An encoder's glass disc must be closed in against dust and stray light, and its infrared emitter held in line with the detector. Design the ring that does both. Measure from the underside of the main board and the disc's axis.

- Main board: 60 mm diameter, on the datum. The encoder's deck lies 8.5 mm away.
- Four M2.5 screws pass from board to deck on a 53 mm circle, from 45°.
- Disc: 44 mm diameter, spinning between 5.3 and 6.3 mm from the board.
- Emitter: 4.7 mm can, 4.6 mm high, with a 5.4 x 1 mm rim against the board, 19 mm below the axis.
- Board pins, 0.4 mm square, cross the space in a row 23.9 mm below the axis; the nearest is 3.6 mm from the centreline.
- Detector board: on the deck, 30.6 mm wide, reaching 27.6 mm from the axis.

It reaches 100 °C. We build 2,000 a year.

Wall, screw bosses and emitter holder come out of one mould, in black PBT with 30% glass, which stands 100 °C and blocks light.

The wall is 60 mm outside and 2 mm thick at the board, thinning with the draft. Everything drafts away from the board's face, where the mould parts. The four bosses are 5.5 mm across and merge into the wall. They clear the disc by about 1.8 mm and stand beside the detector board.

The holder is an 8.2 mm boss with a 4.9 mm hole for the can and a pocket for the rim, so the emitter is placed by the moulding and not by its solder. It is 3.5 mm high, 1.8 mm short of the disc. Its neck to the wall has to pass between the pins, so it narrows to 5.6 mm and leaves about 0.6 mm to the nearest one.

The part in FreeCAD (millimetres):

```python
"""Dust ring. Closes the disc in, and carries the emitter and the main board; z = 0 is the face under the board."""

import math
import FreeCAD as App
import Part
from FreeCAD import Vector

CLEARANCE = {2: 2.2, 2.5: 2.7, 3: 3.4, 4: 4.5, 6: 6.6, 10: 11, 12: 13.5}
track_r = 19
dust_d = 60
dust_wall = 2
dust_h = 8.5
dust_boss_d = 5.5
board_circle = 53
board_screw_d = 2.5
led_d = 4.7
led_rim_d = 5.4
led_rim_t = 1
holder_w = 8.2
holder_h = 3.5
holder_neck_w = 5.6  # where the emitter's holder passes between the board pins
holder_fillet = 1


def polar(r, angle):
    return r * math.cos(math.radians(angle)), r * math.sin(math.radians(angle))


def circle_of(d, count, start):
    return [polar(d / 2, start + 360 * k / count) for k in range(count)]


board_spots = circle_of(board_circle, 4, 45)


def line(a, b):
    return Part.LineSegment(a, b).toShape()


def arc(a, b, c):
    return Part.Arc(a, b, c).toShape()


def lobe(d, reach, h, angle):
    """A round boss at the origin that runs along X into a wall, narrowing upwards by the draft."""
    wires = []
    for z in (0, h):
        r = d / 2 - z * math.tan(math.radians(angle))
        a, b = Vector(0, r, z), Vector(0, -r, z)
        c, e = Vector(reach, -r, z), Vector(reach, r, z)
        wires.append(Part.Wire([arc(a, Vector(-r, 0, z), b), line(b, c), line(c, e), line(e, a)]))
    return Part.makeLoft(wires, True, True)


def emitter_holder(end_y, h, angle):
    """A round holder on the track with a neck out to end_y, narrowing upwards by the draft."""
    # centre of the fillet between the round and the neck, from the centre of the round
    reach = holder_w / 2 + holder_fillet
    fx = holder_neck_w / 2 + holder_fillet
    fy = -math.sqrt(reach ** 2 - fx ** 2)
    half = math.asin(-fy / reach) / 2
    wires = []
    for z in (0, h):
        inset = z * math.tan(math.radians(angle))
        r = holder_w / 2 - inset
        w = holder_neck_w / 2 - inset
        f = holder_fillet + inset

        def at(x, y):
            return Vector(x, y - track_r, z)

        tx, ty = r * fx / reach, r * fy / reach
        mx, my = fx - f * math.cos(half), fy + f * math.sin(half)
        end = end_y + track_r
        wires.append(Part.Wire([
            arc(at(tx, ty), at(0, r), at(-tx, ty)),
            arc(at(-tx, ty), at(-mx, my), at(-w, fy)),
            line(at(-w, fy), at(-w, end)),
            line(at(-w, end), at(w, end)),
            line(at(w, end), at(w, fy)),
            arc(at(w, fy), at(mx, my), at(tx, ty)),
        ]))
    return Part.makeLoft(wires, True, True)


def round_boss(d, h, x, y, angle=2):
    return Part.makeCone(d / 2, d / 2 - h * math.tan(math.radians(angle)), h, Vector(x, y, 0))


inner = dust_d / 2 - dust_wall
ring = Part.makeCone(dust_d / 2, dust_d / 2 - 0.2, dust_h).cut(Part.makeCone(inner, inner + 0.2, dust_h))

bosses = []
for k in range(4):
    boss = lobe(dust_boss_d, inner + 0.8 - board_circle / 2, dust_h, 1)
    boss.translate(Vector(board_circle / 2, 0, 0))
    boss.rotate(Vector(0, 0, 0), Vector(0, 0, 1), 45 + 90 * k)
    bosses.append(boss)
holder = emitter_holder(-inner - 1, holder_h, 1)
ring = ring.multiFuse(bosses + [holder]).removeSplitter()

corners = [
    e for e in ring.Edges
    if e.BoundBox.ZLength > holder_h - 0.1
    and abs(math.hypot(e.CenterOfMass.x, e.CenterOfMass.y) - inner) < 0.3
    and abs(e.CenterOfMass.y) > 1
]
ring = ring.makeFillet(0.6, corners)

ring = ring.cut(round_boss(led_rim_d + 0.3, led_rim_t, 0, -track_r, 2))
ring = ring.cut(round_boss(led_d + 0.2, holder_h, 0, -track_r, 1))
for x, y in board_spots:
    ring = ring.cut(round_boss(CLEARANCE[board_screw_d] + 0.3, dust_h, x, y, 0.6))

result = ring
Part.show(result)
```
